Midway along each float of a seaplane-like drone, a fitting ties the deck to a cross tube. Take the deck's surface as zero height.

The deck has four M5 threads behind its skin at (±20, ±20) mm. Above it, the tube's end fitting has a vertical bore of 20.5 mm that runs from 13 to 49 mm height. An M5 bolt crosses that bore fore and aft at 31 mm. The float must come off downward once this bolt is out.

The float's thruster pushes forward with up to 200 N, on a line 166 mm below the deck. Assume that this fitting takes all of it, because the float's other supports can be released. It is splashed constantly. The yearly need is 120.

The bore above calls for a plain upright pin, and the deck calls for a broad base. Both are round, so I turn the whole part from 6061 bar and drill it.

The pin is 20 mm in diameter, 0.25 mm clear all round, and ends at 50 mm with a 1.5 mm bevel that finds the bore. At the bore's lower edge the thrust has a lever of 179 mm: 200 x 0.179 = 36 N m, on 785 mm³, gives 46 MPa.

Below that, a 30 mm collar thickens the root up to 12 mm height, 1 mm short of the tube's fitting. The base is a 76 mm flange, 6 mm thick, with four 5.5 mm holes. Its width spreads the moment over the thin deck, and the screw heads clear the collar.

One 5.5 mm cross hole at 31 mm takes the bolt. With that out, the pin slides straight down. Anodising protects it from the splashing.

CAD program (build123d, mm):

```python
"""Float post."""

from build123d import *

DOWN = (0, 0, -1)
CLEAR = {3: 3.4, 4: 4.5, 5: 5.5, 6: 6.6, 8: 8.4}
CORNERS = [(1, 1), (-1, 1), (-1, -1), (1, -1)]
SADDLE_LOW = 17
SADDLE_BOLT = 20
FLOAT_TOP = 240
BOAT_TOP = 254
FOOT_BOLT = SADDLE_BOLT
FOOT_HOLES = [(x * FOOT_BOLT, y * FOOT_BOLT) for x, y in CORNERS]
FLANGE_D = 76
FLANGE_T = 6
POST_COLLAR_D, POST_COLLAR_H, POST_D, POST_H = 30, 12, 20, 50
CROSS_Z = BOAT_TOP + SADDLE_LOW


def level(spots, z):
    return [(x, y, z) for x, y in spots]


def drill(d, depth, spots, way=DOWN):
    add([Solid.make_cylinder(d / 2, depth, Plane(spot, z_dir=way)) for spot in spots], mode=Mode.SUBTRACT)


def spun(profile):
    """The face of a turned piece, from its (radius, z) corners."""
    return Face(Wire.make_polygon([(r, 0, z) for r, z in profile]))


def turned(*profiles):
    with BuildPart() as part:
        revolve(spun([p for profile in profiles for p in profile]), Axis.Z)
    return part.part


FLANGE = [(FLANGE_D / 2 - 1, FLANGE_T), (FLANGE_D / 2, FLANGE_T - 1), (FLANGE_D / 2, 0)]
POST_OUTSIDE = [(POST_D / 2 - 1.5, POST_H), (POST_D / 2, POST_H - 1.5), (POST_D / 2, POST_COLLAR_H), (POST_COLLAR_D / 2, POST_COLLAR_H),
                (POST_COLLAR_D / 2, FLANGE_T), *FLANGE]

with BuildPart() as part:
    add(turned([(0, POST_H)], POST_OUTSIDE, [(0, 0)]))
    drill(CLEAR[5], FLANGE_T, level(FOOT_HOLES, FLANGE_T))
    drill(CLEAR[5], POST_D, [(0, -POST_D / 2, CROSS_Z - FLOAT_TOP)], (0, 1, 0))

result = part.part
```
